Worn on the upper arm in all weathers, this part ties a forearm prosthesis to its wearer and anchors the cord that closes the hand as the elbow bends; we need 200 a year. From the elbow axis and the arm's middle plane, the padded arm is 61 mm across and 4.5 mm behind the axis, the forearm's ears end 37.5 mm out on both sides, each with a 10 mm journal for a 12 × 8.6 mm bush between 0.5 mm washers under a snap cap, and a 25 mm strap sits 74 mm up. On the outer side a doubled 1.2 mm cord, led down the arm in a 3.5 mm liner, pulls 306 N at 17 mm radius, 41 mm out, from a 21 mm keyed carriage that slides 15 mm forward under a screwed lid, 33 mm out and 64 mm up; a 120° block on the inner ear must limit the swing to 120°.

Ring, two struts, cord drum and carriage housing have to keep their places under 306 N, so I make them one piece. At 200 a year, with a curved cord duct inside, that means printing in PA12 powder. It lies on its side in the build, so that the layers run along the struts.

The ring has a 2.5 mm wall and a slit at the back, which the strap draws together. Just above the hinge the outer strut is 27 mm deep and 8 mm thick, with its depth in the plane in which the cord bends it. The drum has a 2.8 mm groove with its floor at 16.4 mm, which puts the cord's centre at 17 mm.

From the carriage's room a funnel leads into a duct that turns down at 18 mm radius. A ridge in the room keeps the carriage from turning. On the inner hinge a 120° shoulder meets the forearm's 120° block, which leaves 120° of swing. Both bush seats are reamed in line.

The part in build123d (millimetres):

```python
"""Cuff."""

import math
from bisect import bisect
from itertools import accumulate
from build123d import *

ELBOW_HEIGHT = 31.4
CUFF_LEAN = 20
FOREARM_RISE = 10
ELBOW_RANGE = (-80, 40)  # straight to 120 degrees of flexion
WALL = 2.5
GAP = 0.4  # between printed faces that move
LEAD_IN = 0.3
FAR = 60  # a cut that runs right through
INSERT_L = {2.5: 4, 3: 4, 4: 6}
DRIVE_CORD_D = 1.2
LINER_SEAT_D = 3.9
OUTER, INNER = 1, -1
BOSS_R = 18
BOSS_Y = 37.5
EYE_Y = 43.9
EYE_TOP_Y = 49
THRUST_T = 0.5
HUB_R, HUB_L, HUB_PLAY = 9, 8.6, 0.2
HUB_Y = BOSS_Y + THRUST_T + HUB_PLAY
ELBOW_BUSH_D = 12
EYE_R, EYE_ROUND = 16.5, 3.5
GUARD_AT, GUARD_R = (-8, 13), 8  # the lobe that shields the cord
CAP_R = 12.5
CAP_SEAT_R = 10
CAP_LIP = 0.8
CAP_BARB = 0.6
CAP_NOTCH = (4, 0.6)
STOP_BLOCK = (-70, 50)  # on the forearm's inner boss
CORD_R, CORD_GROOVE = 17, 2.8
CORD_Y = (HUB_Y + EYE_Y) / 2
CUFF_X, CUFF_R, CUFF_FLARE = -4.5, 33, 2
CUFF_BORE_R = CUFF_R - WALL
CUFF_WAIST, CUFF_ENDS = (58, 86), (34, 106)
CUFF_OUTLINE = [(-46, 47), (-24, 40), (-17, 40), (-12, 47), (40, 47), (40, 95), (-6, 95), (-46, 105)]
WINDOW, WINDOW_ROUND, WINDOW_TILT = [(8, 20), (9, 53), (50, 70), (50, 20)], 9, 8  # the crook of the elbow
OUTER_STRUT = [(9, -9, 12, -47.5, -44.5, 5), (22, -12, 15, -51.5, -43.5, 5), (35, -11, 15, -49, -38.5, 4), (47, -17, 17, -46, -27, 3.5), (60, -17, 22, -45, -24, 3), (75, -14, 19, -40, -24, 2.5), (88, -9, 7, -31, -26, 2.5)]
INNER_STRUT = [(9, -9, 12, 44.5, 47.5, 5), (22, -13, 13, 43, 51.5, 5), (35, -14, 11, 36, 46, 4), (47, -19, 9, 26, 40, 3.5), (56, -17, 9, 24, 35, 3), (66, -10, 6, 26, 31, 2.5)]
DUCT_X, DUCT_BEND, DUCT_MOUTH_Z, DUCT_LINER_Z, DUCT_RIB_D = -14, 18, 39, 27, 7
SLIT_AT, SLIT_ARC = 164, 20  # the cuff opens here
STRAP_W = 25
STRAP_Z = 74
STRAP_RIVET_AT = 69
STRAP_BED = (58, 90)
TAB_RIVET_AT = 202
RIVET_D = 3
RIVET_PITCH = 12
RIVET_SUNK = 0.8
RIVET_WASHER = (7, 3.2, 0.5)  # ISO 7089 M3, under both ends of each rivet
POD_Y, POD_Z = -33, 64
POD = [(-2, -39, -26, 57, 73, 2.2, 64), (10, -44, -19, 51, 79, 2.4, 64), (22, -47, -11, 50, 81, 2.5, 65), (33, -47, -17, 51, 78, 2.3, 64)]
ROOM_R = 10.8
ROOM_BACK = 18.5
LID_BACK = 33
FUNNEL_R, FUNNEL_END = 9.9, DUCT_X + DUCT_BEND
LID_PILOT_R, LID_PILOT_L = 11.7, 1.5
LID_SCREW_R = 14.5
LID_SCREWS = (57, 257)
LID_EAR_R = 3.4
LID_BOSS_L = 11
KEY_D, KEY_AT = 2.6, 270
ELBOW = Pos(0, 0, ELBOW_HEIGHT)
CUFF = ELBOW * Rot(0, -CUFF_LEAN, 0)
FORE = ELBOW * Rot(0, -FOREARM_RISE, 0)
ALONG = Location(Plane((0, 0, 0), x_dir=(0, 0, 1), z_dir=(1, 0, 0)))  # Z along the link, X up
POD_AXIS = Pos(0, POD_Y, POD_Z) * ALONG


def section(x, y0, y1, z0, z1, fullness, mid):
    """The outline across X at x, widest at height mid. Fullness, above and below: 2 is an ellipse, 6 nearly square."""
    y, half, edges = (y0 + y1) / 2, (y1 - y0) / 2, []
    for high, power in zip((z1 - mid, z0 - mid), fullness):
        turns = [k * math.pi / 400 for k in range(401)]
        rise = [abs(math.sin(t)) ** (2 / power) if 0 < k < 400 else 0 for k, t in enumerate(turns)]
        fine = [Vector(x, y + half * math.copysign(abs(math.cos(t)) ** (2 / power), math.cos(t)), mid + high * r) for t, r in zip(turns, rise)]
        run = [0, *accumulate((b - a).length for a, b in zip(fine, fine[1:]))]
        spots = [(bisect(run, s := run[-1] * k / 12) - 1, s) for k in range(1, 12)]
        points = [fine[0], *(fine[i] + (fine[i + 1] - fine[i]) * ((s - run[i]) / (run[i + 1] - run[i])) for i, s in spots), fine[-1]]
        ways = [Vector(0, 0, way * high).normalized() * (run[-1] / 12) for way in (1, -1)]
        edges.append(Edge.make_spline(points, ways, parameters=list(range(13)), scale=False))
    return Wire(edges)


def even(rows, count=20):
    """Rows at even steps, on curves that pass through the given ones and never overshoot them."""
    flat = [(*r[:5], *(r[5] if isinstance(r[5], tuple) else (r[5], r[5])), r[6]) for r in rows]
    steps = [math.hypot(b[0] - a[0], max(abs(v - u) for u, v in zip(a[1:5], b[1:5]))) for a, b in zip(flat, flat[1:])]
    rates = [[(v - u) / h for u, v in zip(a, b)] for a, b, h in zip(flat, flat[1:], steps)]
    slopes = [rates[0], *([2 * p * q / (p + q) if p * q > 0 else 0 for p, q in zip(a, b)] for a, b in zip(rates, rates[1:])), rates[-1]]
    out = []
    for i in range(count):
        s, k = i * sum(steps) / (count - 1), 0
        while k < len(steps) - 1 and s > steps[k]:
            s, k = s - steps[k], k + 1
        t, h = s / steps[k], steps[k]
        r = [(1 + 2 * t) * (1 - t) ** 2 * a + t * (1 - t) ** 2 * h * p + t * t * (3 - 2 * t) * b + t * t * (t - 1) * h * q for a, b, p, q in zip(flat[k], flat[k + 1], slopes[k], slopes[k + 1])]
        out.append((*r[:5], (r[5], r[6]), r[7]))
    return out


def body(rows, wall=0.0, at=Plane.XY):
    """A smooth solid along X through the rows; with a wall, or one for each row, the room inside it."""
    rows = [(*r[:6], r[6] if len(r) > 6 else (r[3] + r[4]) / 2) for r in rows]
    if wall:
        near = [(rows[max(k - 1, 0)], rows[min(k + 1, len(rows) - 1)]) for k in range(len(rows))]
        walls = wall if isinstance(wall, list) else [wall] * len(rows)
        rows = [(r[0], *(r[i] + t * math.hypot(1, (b[i] - a[i]) / (b[0] - a[0])) * (1 if i % 2 else -1) for i in range(1, 5)), *r[5:]) for r, (a, b), t in zip(rows, near, walls)]
    return Solid.make_loft([at * section(*r) for r in even(rows)])


def polar(radius, angle):
    return radius * math.cos(math.radians(angle)), radius * math.sin(math.radians(angle))


def sector(inner, outer, start, end):
    with BuildSketch() as sketch:
        with BuildLine():
            rim = CenterArc((0, 0), outer, start, end - start)
            if inner:
                root = CenterArc((0, 0), inner, start, end - start)
                Line(rim @ 0, root @ 0)
                Line(rim @ 1, root @ 1)
            else:
                Polyline(rim @ 0, (0, 0), rim @ 1)
        make_face()
    return sketch.sketch


def outline(corners, radius=0):
    with BuildSketch() as sketch:
        Polygon(*corners, align=None)
        if radius:
            fillet(sketch.vertices(), radius)
    return sketch.sketch


def prism(sketch, low, high, place=Location()):
    """The sketch extruded along the Z of place."""
    with BuildPart() as part:
        extrude(Pos(0, 0, low) * sketch, amount=high - low, dir=(0, 0, 1))
    return place * part.part


def turned(profile, place=Location()):
    """The profile of (radius, height) revolved about the Z of place."""
    with BuildPart() as part:
        with BuildSketch(Plane.XZ):
            Polygon(*profile, align=None)
        revolve(axis=Axis.Z)
    return place * part.part


def rod(d, low, high, place=Location(), bore=0):
    return turned([(bore / 2, low), (d / 2, low), (d / 2, high), (bore / 2, high)], place)


def cut(*tools):
    for tool in tools:
        add(tool, mode=Mode.SUBTRACT)


def seat(d, depth, place):
    """A hole with a lead-in, down from the origin of place."""
    return turned([(0, -depth), (d / 2, -depth), (d / 2, -LEAD_IN), (d / 2 + LEAD_IN, 0), (d / 2 + LEAD_IN, LEAD_IN), (0, LEAD_IN)], place)


def beside(side, y=0):
    """On the elbow's axis: Z points away from the limb on that side."""
    return Pos(0, -side * y, 0) * Rot(side * 90, 0, 0)


def radial(along, angle, radius):
    """On a round piece about Z: the new Z points outward."""
    return Rot(0, 0, angle) * Pos(radius, 0, along) * Rot(0, 90, 0)


def pipe(path, d):
    with BuildPart() as part:
        with BuildSketch(Plane(path @ 0, z_dir=path % 0)):
            Circle(d / 2)
        sweep(path=path)
    return part.part


FORE_IN_CUFF = CUFF.inverse() * FORE
ARM_AXIS = Pos(CUFF_X, 0, 0)
LID_SCREW_PLACES = [Pos(*polar(LID_SCREW_R, a), LID_BACK) for a in LID_SCREWS]
RIVET_HEIGHTS = (STRAP_Z - RIVET_PITCH / 2, STRAP_Z + RIVET_PITCH / 2)
STRAP_RIVETS, TAB_RIVETS = ([radial(z, angle, CUFF_BORE_R + RIVET_SUNK - RIVET_WASHER[2]) for z in RIVET_HEIGHTS] for angle in (STRAP_RIVET_AT, TAB_RIVET_AT))


def cuff_duct(low):
    """The cord's way from the tensioner down the outer strut."""
    with BuildLine() as way:
        bend = JernArc((0, 0), (-1, 0), DUCT_BEND, 90)
        Line(bend @ 1, (-DUCT_BEND, low - POD_Z))
    return Pos(FUNNEL_END, -CORD_Y, POD_Z) * beside(OUTER) * way.wire()


def hinge_eye(side):
    with BuildPart() as eye:
        with BuildSketch():
            Circle(EYE_R)
            reach, angle = math.hypot(*GUARD_AT), side * math.degrees(math.atan2(GUARD_AT[1], GUARD_AT[0]))
            spread = math.degrees(math.acos((EYE_R - GUARD_R) / reach))
            centre = Vector(polar(reach, angle))
            with Locations(centre):
                Circle(GUARD_R)
            Polygon(polar(EYE_R, angle - spread), centre + polar(GUARD_R, angle - spread), centre + polar(GUARD_R, angle + spread), polar(EYE_R, angle + spread), align=None)
        extrude(amount=EYE_TOP_Y - EYE_Y)
        fillet(eye.edges().group_by(Axis.Z)[-1], EYE_ROUND)
    return beside(side, EYE_Y) * eye.part


upward = Plane((0, 0, 0), x_dir=(0, 0, 1), z_dir=(0, 1, 0))
with BuildPart() as cuff:
    with BuildSketch(Plane.XZ.shift_origin((CUFF_X, 0, 0))):
        with BuildLine():
            waist = Line(*((CUFF_R, z) for z in CUFF_WAIST))
            low = TangentArc(waist @ 0, (CUFF_R + 2 * CUFF_FLARE, CUFF_ENDS[0]), tangent=(0, -1))
            high = TangentArc(waist @ 1, (CUFF_R + CUFF_FLARE, CUFF_ENDS[1]), tangent=(0, 1))
            Polyline(low @ 1, *((0, z) for z in CUFF_ENDS), high @ 1)
        make_face()
    revolve(axis=Axis((CUFF_X, 0, 0), (0, 0, 1)))
    add(prism(outline(CUFF_OUTLINE, 4), -FAR, FAR, beside(OUTER)), mode=Mode.INTERSECT)
    cut(prism(outline(WINDOW, WINDOW_ROUND), -FAR, FAR, Rot(WINDOW_TILT, 0, 0) * beside(OUTER)))
    add(prism(sector(CUFF_BORE_R - 1, CUFF_R, *STRAP_BED), STRAP_Z - STRAP_W / 2 - 1, CUFF_WAIST[1] - 1, ARM_AXIS))
    add(body(OUTER_STRUT, at=upward))
    add(body(INNER_STRUT, at=upward))
    add(body(POD))
    add(pipe(cuff_duct(DUCT_MOUTH_Z), DUCT_RIB_D))
    for place in LID_SCREW_PLACES:
        add(turned([(0, -LID_BOSS_L), (LID_EAR_R / 3, -LID_BOSS_L), (LID_EAR_R, -LID_BOSS_L / 2), (LID_EAR_R, 0), (0, 0)], POD_AXIS * place))
    # The arm's room, the slit and the rivets' holes
    cut(rod(2 * CUFF_BORE_R, 0, CUFF_ENDS[1], ARM_AXIS))
    cut(prism(sector(0, FAR, SLIT_AT - SLIT_ARC / 2, SLIT_AT + SLIT_ARC / 2), *CUFF_ENDS, ARM_AXIS))
    for place in STRAP_RIVETS + TAB_RIVETS:
        cut(rod(RIVET_D + 0.3, 0, 2 * WALL, ARM_AXIS * place), rod(RIVET_WASHER[0] + GAP, -WALL, RIVET_WASHER[2], ARM_AXIS * place))
    # Tensioner room with its key, funnel and duct
    cut(rod(2 * ROOM_R, ROOM_BACK, LID_BACK, POD_AXIS))
    add(rod(KEY_D, ROOM_BACK, LID_BACK, POD_AXIS * Pos(polar(ROOM_R, KEY_AT))))
    cut(seat(2 * LID_PILOT_R + GAP, LID_PILOT_L + GAP / 2, POD_AXIS * Pos(0, 0, LID_BACK)))
    with BuildSketch(Plane(POD_AXIS).offset(ROOM_BACK)):
        Circle(FUNNEL_R)
    with BuildSketch(Plane(Pos(FUNNEL_END, -CORD_Y, POD_Z) * ALONG)):
        Circle(CORD_GROOVE / 2)
    loft(mode=Mode.SUBTRACT)
    cut(pipe(cuff_duct(DUCT_LINER_Z), LINER_SEAT_D))
    cut(*(seat(3.5, INSERT_L[2.5] + 1.5, POD_AXIS * place) for place in LID_SCREW_PLACES))
    # Hinge eyes: the outer one carries the drum, the inner one a plain hub
    cut(rod(2 * (BOSS_R + 2 * GAP), -EYE_Y, EYE_Y, beside(OUTER)))
    bed, low, high = CORD_R - DRIVE_CORD_D / 2, CORD_Y - CORD_GROOVE / 2, CORD_Y + CORD_GROOVE / 2
    add(turned([(0, HUB_Y), (BOSS_R, HUB_Y), (BOSS_R, low - LEAD_IN), (bed, low), (bed, high), (BOSS_R, high + LEAD_IN), (BOSS_R, EYE_Y), (0, EYE_Y)], beside(OUTER)))
    add(turned([(0, HUB_Y), (HUB_R - LEAD_IN, HUB_Y), (HUB_R, HUB_Y + LEAD_IN), (HUB_R, EYE_Y), (0, EYE_Y)], beside(INNER)))
    for side in (OUTER, INNER):
        floor, lip = HUB_Y + HUB_L, EYE_TOP_Y - CAP_LIP
        add(hinge_eye(side))
        groove = CAP_SEAT_R + CAP_BARB + GAP / 2
        cut(turned([(0, floor), (groove, floor), (groove, lip), (CAP_SEAT_R, lip), (CAP_SEAT_R, EYE_TOP_Y - LEAD_IN), (CAP_SEAT_R + LEAD_IN, EYE_TOP_Y), (0, EYE_TOP_Y)], beside(side)))
        with Locations(beside(side, EYE_TOP_Y) * Pos(0, -side * (CAP_R + 1))):
            Box(CAP_NOTCH[0], CAP_NOTCH[0], 2 * CAP_NOTCH[1], mode=Mode.SUBTRACT)
        cut(seat(ELBOW_BUSH_D, HUB_L, beside(side, floor)))
    # The shoulder that ends the elbow's swing
    shoulder = sector(HUB_R - 1, EYE_R, STOP_BLOCK[1] + ELBOW_RANGE[1], 360 + STOP_BLOCK[0] + ELBOW_RANGE[0])
    add(prism(shoulder, -EYE_Y, -HUB_Y - LEAD_IN, FORE_IN_CUFF * beside(OUTER)))

result = cuff.part
```
